We need the guiding rail for the carriage of a stone saw. It alone keeps the carriage straight; a second rail only carries weight.

The rail lies on a flat epoxy bed, 5 mm thick, on an iron beam. Take the bed and the beam's middle as datum. Ten M8 holes, tapped 18 mm deep, lie under the bed at 450 mm pitch, the first pair 225 mm from the middle. Two bronze shoes, each 120 mm long, straddle the rail. Their grooves have sides at 60 degrees to the bed, 40.7 mm apart at a height of 24 mm and 20.5 mm apart at 41.5 mm. The shoes run until their ends are 2160 mm from the middle, where rubber buffers stand. The buffers sit on rough-cast pads, 10 mm higher than the bed, whose inner faces are also 2160 mm from the middle.

Each shoe brings 2.3 kN down, and up to 11.2 kN when the blade jams along the rail. The blade cuts 0.47 m in front of the carriage's middle, so that jam also turns the carriage and pushes one shoe sideways with up to 11.2 kN. A jam can also push 11 kN across the rail, either way, at the blade, 1.15 m below the rail: that tips the carriage, and presses each shoe down with up to 36 kN or takes its load off. It runs in oil under bellows. Yearly need: 150.

Grooves at 60 degrees fit a hexagon standing on a flat, so the rail can be drawn bar instead of a milled profile. I use 40 mm C45 hexagon, sawn to 4300 mm and ground 0.25 mm on each face, to 39.5 mm across flats. The upper sloping faces guide, and the top flat stays 2 mm clear of the groove's floor.

A rail of 4320 mm would fill the whole room between the cast pads and leave nothing for the casting's error. At 4300 mm it keeps 10 mm at each end; at the buffers a shoe then overhangs the rail by 10 mm, which raises its pressure by 9% and does no harm.

Each shoe bears on two strips of about 18 x 120 mm. At 2.3 kN per face that is 1.1 MPa, and 8.2 MPa in a jam along the rail, which brings up to 17.7 kN on one face: low for bronze on oiled steel. A jam across it brings up to 39 kN on one face, or 18 MPa, which the bronze bears at a standstill.

Ten countersunk M8 screws go down through the top flat, which is 22.8 mm wide and holds their 17.9 mm heads. Their cones also locate the rail. The price is little room for pitch error over 4050 mm: on some rails the fitter will have to ease the far hole.

The screws alone do not hold the rail sideways in a jam. Below their cones they stand free for some 40 mm in 9 mm holes and would bend, so only their grip counts: at 15 kN a screw and a friction of 0.1, the four nearest the shoes hold about 6 kN of the 11 kN when a jam across the rail takes the shoes' load off. In a jam along it, the two nearest the worse shoe hold 3 kN of its 11.2 kN, and the load on that shoe adds only 1 kN. So I ask the bed's designer for a bead of the same epoxy, 20 mm wide and 10 mm high, against both lower sloping faces over the whole length. It is cast once the rail is straight and screwed down, with the bed roughened under it, and stays 14 mm below the shoes. Over one shoe's 120 mm, the full 11.2 kN presses the bead's face with 9.3 MPa and shears its foot with 4.7 MPa, which epoxy bears. The slope also turns that push into 6.5 kN of lift, against 30 kN from the two nearest screws.

CAD program (build123d, mm):

```python
"""Feed prism. It lies along x about its own centre, so the bed is at z = -19.75. An epoxy bead, cast on the bed, backs both lower sloping faces."""

from build123d import *

BAYS, BAY_PITCH = 10, 450
WAY_STOCK = 0.25  # ground off each face of the drawn bars
PRISM_AF = 40 - 2 * WAY_STOCK
WAY_L = 4300  # 10 short of the buffers' rough-cast pads at each end
WAY_SCREWS = [(k - (BAYS - 1) / 2) * BAY_PITCH for k in range(BAYS)]
UP = (0, 0, 1)
CLEAR = {3: 3.4, 4: 4.5, 5: 5.5, 6: 6.6, 8: 9, 10: 11, 12: 13.5, 16: 17.5, 20: 22}  # ISO 273, medium
HANGING = (Align.CENTER, Align.CENTER, Align.MAX)


def at(x=0, y=0, z=0, up=UP, along=None):
    """A place whose own z points along up, and whose own x along along."""
    return Location(Plane((x, y, z), x_dir=along, z_dir=up))


def holes(places, d, depth, mouth=0):
    """Holes into the faces that the places stand on. mouth: the diameter of a 90 degree countersink or lead-in."""
    with Locations(*places):
        Cylinder(d / 2, depth, align=HANGING, mode=Mode.SUBTRACT)
        if mouth:
            Cone(d / 2, mouth / 2, (mouth - d) / 2, align=HANGING, mode=Mode.SUBTRACT)


def sunk_holes(places, size, depth):
    """Clearance holes that take the head of an ISO 10642 screw flush."""
    holes(places, CLEAR[size], depth, 2.24 * size)


length = WAY_L
screws = WAY_SCREWS

with BuildPart() as way:
    with BuildSketch(Plane.YZ):
        RegularPolygon(PRISM_AF / 2, 6, major_radius=False)
    extrude(amount=length / 2, both=True)
    sunk_holes([at(x, 0, PRISM_AF / 2) for x in screws], 8, PRISM_AF)

result = way.part
```
